Top lid of an outdoor-grade sensor (IP65, -25 to +55 °C). The user opens it by finger, at least 90°, to reach a deck, and must see a green light through it from above and the sides.

Datum: mid-width, foot of the front; y back, z up.

- Body: 30 wide, top crowned from z 90 at the sides to 91.5. Lid seat at z 86.5, rear edge at y 47.7 except round the screw.
- Hinge: 2 mm pins at y 12, z 88, standing out from a barrel that ends at x ±12.5. Outside the barrel the body is notched to a radius of 2.7 mm about the pins, below the lid seat too.
- Deck: 18 x 16.6, centred on y 27.5. A round 2 mm cord must seal round it.
- Light guide: 3 x 2.4, centred on y 22.6, top at z 91.5.
- Screw: M3, head 5.6, at y 46.5, in a brass sleeve 5 mm across with a 6.5 x 0.6 flange; head seat at z 89.5.

Make 30,000 a year.

The light has to show and fingers will pull on the pivots, so it is clear polycarbonate: tougher at the ears than acrylic. It must be a UV-stabilised grade, as plain polycarbonate yellows and turns brittle in the sun. It is moulded in polished plates, with two side slides for the pivot holes and flanks.

Two ears, 2.3 mm thick with 2.2 mm holes, run on the pins outside the barrel. The top follows the body's crown. Over the light guide a dome of 10 x 8.5 mm rises 3 mm above it, so the light shows from the side as well. It is hollow with a 1.5 mm wall and clears the guide.

The groove is 2.6 wide and 1.45 deep, which squeezes the 2 mm cord by 27%, or 23% at the front when the ears take up their play on the pins. Inside it the lid is hollowed to 1.5 mm under the crown, and two pockets core the rear beside the screw.

The sleeve's hole is 4.98 mm and 2.4 mm deep, under an 8.4 mm recess for the flange and the screw's head, so the flange pulls the lid down. Small grips in the flanks help the finger.

The part in FreeCAD (millimetres):

```python
"""Lid."""

from math import radians, tan

import FreeCAD as App
import Part
from FreeCAD import Vector

WIDTH, DEPTH, SIDE = 30, 67, 90  # measured on the flat sides
HALF = WIDTH / 2
CROWN = 1.5
THIN = 1.5
DRAFT = 1
SLOPE = tan(radians(DRAFT))
PLAY = 0.2
SEAM = 0.1
SEAT = 86.5
PIVOT_Y = 12
PIVOT_Z = 88
BARREL_HALF = 12.5
EAR_R = 2.5
PIN_D = 2
LID_END = 47.5
FRAME_Y, FRAME, FRAME_W, FRAME_H = 27.5, (25, 23), 2.7, 0.4
DOME_Y, DOME_W, DOME_L, DOME_H, DOME_LEAN = 21.8, 10, 8.5, 3, 10
LID_POCKET_AT, LID_POCKET = (9.5, 43.2), (7.6, 5)
GRIP = (2.6, 2.4, 0.4)
LID_SCREW_Y, LID_SCREW_Z, HEAD_ROOM_D = 46.5, 89.5, 8
LID_BEVEL = 1.2
SLEEVE_D = 5
SLEEVE_GRIP = 3
SLEEVE_BITE = 0.02
FLANGE_D = 6.5
FLANGE_T = 0.6
GROOVE_W = 2.6
GROOVE_DEPTH = 1.45
LAND = GROOVE_W / 2 + 1.1  # from a groove's middle across its wall
LID_LOOP = (22.6, 20.8, 3)  # centre line: width, length, corner
X, Y, Z = Vector(1, 0, 0), Vector(0, 1, 0), Vector(0, 0, 1)


def rounded(width, length, corner, at):
    """A rectangle with round corners, centred on at."""
    x, y = width / 2 - corner, length / 2 - corner
    centres = [(x, y), (-x, y), (-x, -y), (x, -y)]
    arcs = [Part.makeCircle(corner, at + Vector(cx, cy, 0), Z, 90 * i, 90 * i + 90)
            for i, (cx, cy) in enumerate(centres)]
    edges = []
    for arc, following in zip(arcs, arcs[1:] + arcs[:1]):
        edges += [arc, Part.makeLine(arc.valueAt(arc.LastParameter), following.valueAt(following.FirstParameter))]
    return Part.Wire(edges)


def drafted(size, at, height):
    """A rounded block (width, length, corner) that narrows upward by the draft."""
    width, length, corner = size
    inset = height * SLOPE
    return Part.makeLoft([
        rounded(width, length, corner, at),
        rounded(width - 2 * inset, length - 2 * inset, corner - inset, at + Z * height),
    ], True, True)


def across(points, x0=-WIDTH, x1=WIDTH):
    """A side profile (y, z), drawn out from x0 to x1."""
    corners = [Vector(x0, y, z) for y, z in points]
    return Part.Face(Part.makePolygon(corners + corners[:1])).extrude(X * (x1 - x0))


def under_crown(lift=0):
    """All that lies under the top's curve, raised by lift."""
    top = SIDE + lift
    left, right = Vector(-HALF, 0, top), Vector(HALF, 0, top)
    sides = Part.makePolygon([left, Vector(-HALF, 0, 0), Vector(HALF, 0, 0), right])
    curve = Part.Arc(right, Vector(0, 0, top + CROWN), left).toShape()
    return Part.Face(Part.Wire(sides.Edges + [curve])).extrude(Y * DEPTH)


def loop(size, width, at, height):
    """A band of that width along a gasket's centre line."""
    outer = rounded(size[0] + width, size[1] + width, size[2] + width / 2, at)
    inner = rounded(size[0] - width, size[1] - width, size[2] - width / 2, at)
    return Part.Face(outer).extrude(Z * height).cut(Part.Face(inner).extrude(Z * height))


def within(size):
    """The opening that a gasket's groove and its inner wall leave."""
    return size[0] - 2 * LAND, size[1] - 2 * LAND, max(size[2] - LAND, 1)


def sleeve_hole():
    """The seat of a screw's sleeve, which is heat-set like an insert: z = 0 under the screw's head."""
    flange = Part.makeCylinder((FLANGE_D + PLAY) / 2, FLANGE_T, Vector(0, 0, -FLANGE_T))
    return flange.fuse(Part.makeCylinder((SLEEVE_D - SLEEVE_BITE) / 2, SLEEVE_GRIP, Vector(0, 0, -SLEEVE_GRIP)))


LID_SCREW = Vector(0, LID_SCREW_Y, LID_SCREW_Z)


def dome(inset):
    """The lid's dome, less a wall of inset."""
    radius = (DOME_W**2 / 4 + DOME_H**2) / (2 * DOME_H)
    top, lean = SIDE + CROWN + DOME_H, (DOME_H + 2) * tan(radians(DOME_LEAN))
    y0, y1, foot = DOME_Y - DOME_L / 2 + inset, DOME_Y + DOME_L / 2 - inset, SIDE + CROWN - 0.6 - inset
    barrel = Part.makeCylinder(radius - inset, 2 * DOME_L, Vector(0, DOME_Y - DOME_L, top - radius), Y)
    return barrel.common(across([(y0, foot), (y1, foot), (y1 - lean, top + 1), (y0 + lean, top + 1)]))


front = PIVOT_Y + EAR_R + PLAY
lid = under_crown().common(across([
    (front, SEAT), (LID_END, SEAT), (LID_END - 10 * SLOPE, SEAT + 10), (front + LID_BEVEL + 4, SIDE + CROWN + 4),
    (front + SEAM, SIDE + CROWN - LID_BEVEL)]))

# Ears
ears = []
for x0, x1 in ((BARREL_HALF + PLAY, HALF), (-HALF, -BARREL_HALF - PLAY)):
    pivot = Vector(x0, PIVOT_Y, PIVOT_Z)
    ear = across([(PIVOT_Y, SEAT), (front + 2, SEAT), (front + 2, SIDE), (PIVOT_Y, PIVOT_Z + EAR_R - SEAM)], x0, x1)
    ear = ear.fuse(Part.makeCylinder(EAR_R, x1 - x0, pivot, X).rotated(pivot, X, -90))
    ears.append(ear.cut(Part.makeCylinder((PIN_D + PLAY) / 2, x1 - x0, pivot, X)))

# Raised frame and dome
frame = loop((FRAME[0] - FRAME_W, FRAME[1] - FRAME_W, 2), FRAME_W, Vector(0, FRAME_Y, SIDE - 1), 5)
frame = frame.common(under_crown(FRAME_H))
lid = lid.multiFuse(ears + [frame, dome(0)]).removeSplitter()

# Underside: view on the deck, gasket groove, pockets beside the screw
view = drafted(within(LID_LOOP), Vector(0, FRAME_Y, SEAT), 8)
pockets = [drafted((*LID_POCKET, 0.6), Vector(s * LID_POCKET_AT[0], LID_POCKET_AT[1], SEAT), 6) for s in (-1, 1)]
for hollow in [view] + pockets:
    lid = lid.cut(hollow.common(under_crown(-THIN)))
lid = lid.cut(dome(THIN).common(view))
lid = lid.cut(loop(LID_LOOP, GROOVE_W, Vector(0, FRAME_Y, SEAT), GROOVE_DEPTH))

# Screw seat; finger grips
lid = lid.fuse(Part.makeCylinder(HEAD_ROOM_D / 2, LID_SCREW_Z - SEAT, Vector(0, LID_SCREW_Y, SEAT))).removeSplitter()
lid = lid.cut(sleeve_hole().translated(LID_SCREW))
head_room = Part.makeCylinder(HEAD_ROOM_D / 2 + PLAY, 3, LID_SCREW - Z * FLANGE_T)
lid = lid.cut(head_room.rotated(LID_SCREW, Z, 90))
for s in (-1, 1):
    middle = Vector(s * HALF, LID_POCKET_AT[1] + 0.5, (SEAT + SIDE) / 2)
    lid = lid.cut(Part.makeBox(2 * GRIP[2], GRIP[0], GRIP[1], middle - Vector(GRIP[2], GRIP[0] / 2, GRIP[1] / 2)))

result = lid.removeSplitter()
Part.show(result)
```
